- Guides the sliding arm of a rowing machine's chest pad through an upright post.
- Datum: the post's user-side face. The post is 60 mm deep, with 50.3 mm square windows in both faces.
- The arm is a 40 mm square tube. It runs in two bought plastic bushes, one in each end of this part. Each has a 46 mm square body 40 mm long and a 50 mm square flange, and locks with 8 mm buttons on its left and right sides, 20 mm from the flange.
- A locking plunger with an M16 body enters from below, 88 mm behind the datum, in a 24 mm boss.
- Load: 840 N on the pad, 174 mm above the arm's axis.
- Indoor gym, 1,000 a year.

The plunger holds the arm at its lower wall, 20 mm below the axis. So the pad's push tips the arm with 840 x (0.174 + 0.020) = 163 N·m, and the two bushes have to hold that as a couple. The post is only 60 mm deep, too short for two 40 mm bushes. So the sleeve is 150 mm long, starts flush with the user-side face and runs on behind the post. The bush centres are then 110 mm apart and each carries about 1.5 kN.

Stock 50 x 50 x 2 mm S235 tube fits both the windows and the bushes without machining. It is sawn square, then drilled: 8 mm holes through both side walls 20 mm from each end for the buttons, and one 17 mm hole in the lower wall at 88 mm. That hole clears the M16 plunger, whose thread is in the boss, since a 2 mm wall would hold barely more than one turn. The sleeve is welded in, then powder coated.

CAD program (FreeCAD, mm):

```python
"""Chest sleeve. Z runs back from the post's user-side face, and +X points down."""

import FreeCAD as App
import Part
from FreeCAD import Vector

THIN_WALL = 2
CHEST_SLEEVE = (50, 50, 5)
CHEST_SLEEVE_L = 150
GLIDE_L = 40
GLIDE_BUTTON = 8
INDEX_AT = 88
INDEX_BOSS = (24, 16, 20)

GLIDE_HOLES = (GLIDE_L / 2, CHEST_SLEEVE_L - GLIDE_L / 2)

width, depth, radius = CHEST_SLEEVE


def rounded_bar(w, d, r):
    bar = Part.makeBox(w, d, CHEST_SLEEVE_L, Vector(-w / 2, -d / 2, 0))
    upright = [e for e in bar.Edges if e.BoundBox.ZLength > CHEST_SLEEVE_L / 2]
    return bar.makeFillet(r, upright)


bore = rounded_bar(width - 2 * THIN_WALL, depth - 2 * THIN_WALL, radius - THIN_WALL)

index_hole = Part.makeCylinder(
    (INDEX_BOSS[1] + 1) / 2, 20, Vector(width / 2 - 10, 0, INDEX_AT), Vector(1, 0, 0)
)

glide_holes = [
    Part.makeCylinder(GLIDE_BUTTON / 2, 2 * depth, Vector(0, -depth, z), Vector(0, 1, 0))
    for z in GLIDE_HOLES
]

result = rounded_bar(width, depth, radius).cut(bore).cut(index_hole)
for hole in glide_holes:
    result = result.cut(hole)

Part.show(result)
```
